- Carries a knob's quarter turn through a cabinet door to a cam behind it. Up to 1 N m.
- Datum: the door's front face; "out" is toward the user, "in" toward the chamber.
- Housing: 8 mm bore from 4 mm out to 16.7 mm in. Its outer face takes the latch's pull.
- Knob: 8 mm bore from 6 to 16 mm out, with an M4 set screw at 10.5 mm out. A 24 mm recess runs from its back, 1 mm out, to the bore.
- Stop pin: 3 mm spring pin at 14.9 mm in, parallel to the set screw. It swings in a quarter-turn notch, 3.6 mm deep, in the housing's inner end.
- Cam: 4 mm thick, its front face at 18.5 mm in, with a 6.2 mm hole that has flats 5.2 mm apart, square to the set screw. A wave washer pushes it inward.
- Room: a lamp may stand 38 mm in.
- Yearly need: 500.

One turned shaft joins knob, stop and cam, so all three turn together. It is 303 stainless, which machines freely and needs no coat that would wear in the bearing. Flats are milled and the pin hole is drilled.

The shaft is 7.94 mm, 0.06 mm under the bore. A 12 x 2 mm collar rests on the housing's outer face and takes the pull of cam and wave washer. It also means that the spindle enters from the front, so the stop pin goes in afterwards, through a 3 mm cross hole.

At 18.5 mm in, the shaft steps down to a 6 mm tail with flats 5 mm apart. The step seats the cam and the flats drive it. Taken as a 5 mm round, the tail sees 16 x 1000/(π x 5³) = 41 MPa at 1 N m. Its 12.5 mm length holds the cam and a 7 mm lock nut, and ends 31 mm in, clear of the lamp.

The knob's set screw bears on an 8 mm long flat, 3.5 mm from the axis.

CAD program (OpenSCAD, mm):

```openscad
// Latch spindle.

$fn = 96;

T = 1.5;
D = 283;
FRONT = -D / 2;
DOOR_D = 16;
DOOR_GAP = 1;
DOOR_Y = FRONT - DOOR_GAP - DOOR_D;
LATCH_REACH = FRONT + T - DOOR_Y;
THRUST_T = 1;
WAVE_GAP = 0.8;
BARREL_L = LATCH_REACH - THRUST_T - WAVE_GAP;
FLANGE_T = 4;
SPINDLE_D = 8;
SPINDLE_PLAY = 0.06;
COLLAR_D = 12;
COLLAR_T = 2;
STUB_L = 9;
STUB_FLAT = 3.5;
TAIL_D = 6;
TAIL_FLATS = 5;
TAIL_L = 12.5;
TAIL_CHAMFER = 0.7;
STOP_D = 3;
STOP_NOTCH = 3.6;
STOP_Z = STOP_NOTCH / 2 - BARREL_L;

stub = FLANGE_T + COLLAR_T;
eps = 0.01;

module rod(d, z0, z1) {
    translate([0, 0, z0])
        cylinder(d = d, h = z1 - z0);
}

// The tail: a chamfered rod with two flats, running up into the spindle.
module tail() {
    translate([0, 0, -LATCH_REACH - TAIL_L])
        intersection() {
            union() {
                cylinder(r1 = TAIL_D / 2 - TAIL_CHAMFER, r2 = TAIL_D / 2, h = TAIL_CHAMFER);
                translate([0, 0, TAIL_CHAMFER])
                    cylinder(d = TAIL_D, h = TAIL_L - TAIL_CHAMFER + eps);
            }
            translate([-TAIL_FLATS / 2, -TAIL_D, -1])
                cube([TAIL_FLATS, 2 * TAIL_D, TAIL_L + 2]);
        }
}

difference() {
    union() {
        tail();
        rod(SPINDLE_D - SPINDLE_PLAY, -LATCH_REACH, stub + STUB_L);
        rod(COLLAR_D, FLANGE_T, stub);
    }

    // flat on the stub
    translate([-SPINDLE_D, -SPINDLE_D, stub + 1])
        cube([SPINDLE_D - STUB_FLAT, 2 * SPINDLE_D, STUB_L - 1 + eps]);

    // cross hole for the stop pin
    translate([0, 0, STOP_Z])
        rotate([0, 90, 0])
            cylinder(d = STOP_D, h = 2 * SPINDLE_D, center = true);
}
```
